A tracked robot's belt is guided by lugs between twin wheel discs. Four road wheels need an outboard guard that catches the belt if it jumps its lugs. We need 80 a year.

Measured outward from the wheel's hub face, and as radii from its axis:

- The hub face is 76 mm across, with three M4 threads on a 64 mm circle. A 76 mm hub cap goes on over the guard with the same screws.
- The axle's end and its circlip, 32 mm across, must stay clear.
- The belt's edge runs 17 mm out, between radii 105 and 117 mm. It normally wanders 2 mm. Its lugs are 14 mm high, and a belt that has jumped rides on them, that much further from the axis.
- Stud heads on the belt pass 1.5 to 13.5 mm out, down to radius 94 mm.
- Steel links pass outside radius 117 mm.
- Nothing may stand more than 30 mm out.
- Expect mud, stones and knocks.

The guard has to start at the hub, pass inside the stud heads and come up beside the belt. That makes a round dish, so I spin it from 3 mm 5052-H32, which forms well and needs only a simple former.

The flat floor lies on the hub under the cap; its 44 mm hole clears the circlip. From radius 60 mm a cone climbs 24 mm outward by radius 90 mm, which keeps it inside the studs' path at 94 mm.

The flat rim then runs to radius 114 mm. It covers 9 of the belt's 12 mm thickness and stays 3 mm inside the links. Its inner face stands 7 mm from the belt's edge, so normal wander never touches it. Once the belt has jumped, its edge runs from radius 119 mm and passes outside the rim. What the rim then catches is the stud heads, which reach down to 108 mm, so it holds them by 6 mm at most. That is shallow: try one set in hard skid turns before the batch is spun. The whole dish is 27 mm deep. Three 4.5 mm holes take the cap's screws, and paint protects it.

The part in CadQuery (millimetres):

```python
"""Wheel dish."""

from math import atan2, tan

import cadquery as cq

CLEAR = {3: 3.4, 4: 4.5, 5: 5.5, 6: 6.6, 8: 9, 10: 11, 12: 13.5}
HUB_PCD = 64
DISH_T, DISH_DEPTH = 3, 24
ROAD_DISH = (60, 90, 114)
BORE_R, BEND_R = 22, 6

floor, mouth, rim = ROAD_DISH
mitre = DISH_T * tan(atan2(DISH_DEPTH, mouth - floor) / 2)

# The section of the bent sheet: x, z and the corner's radius
corners = [
    (BORE_R, 0, 0),
    (floor, 0, BEND_R + DISH_T),
    (mouth, DISH_DEPTH, BEND_R),
    (rim, DISH_DEPTH, 0),
    (rim, DISH_DEPTH + DISH_T, 0),
    (mouth - mitre, DISH_DEPTH + DISH_T, BEND_R + DISH_T),
    (floor - mitre, DISH_T, BEND_R),
    (BORE_R, DISH_T, 0),
]

half = cq.Sketch().polygon([c[:2] for c in corners + corners[:1]])
for x, y, radius in (c for c in corners if c[2]):
    half = half.reset().vertices(cq.selectors.NearestToPointSelector((x, y, 0))).fillet(radius)
half.reset()

dish = cq.Workplane("XZ").placeSketch(half).revolve(360, (0, 0, 0), (0, 1, 0))

holes = (
    cq.Workplane("XY")
    .polarArray(HUB_PCD / 2, 90, 360, 3)
    .circle(CLEAR[4] / 2)
    .extrude(DISH_T)
)

result = dish.cut(holes)
```
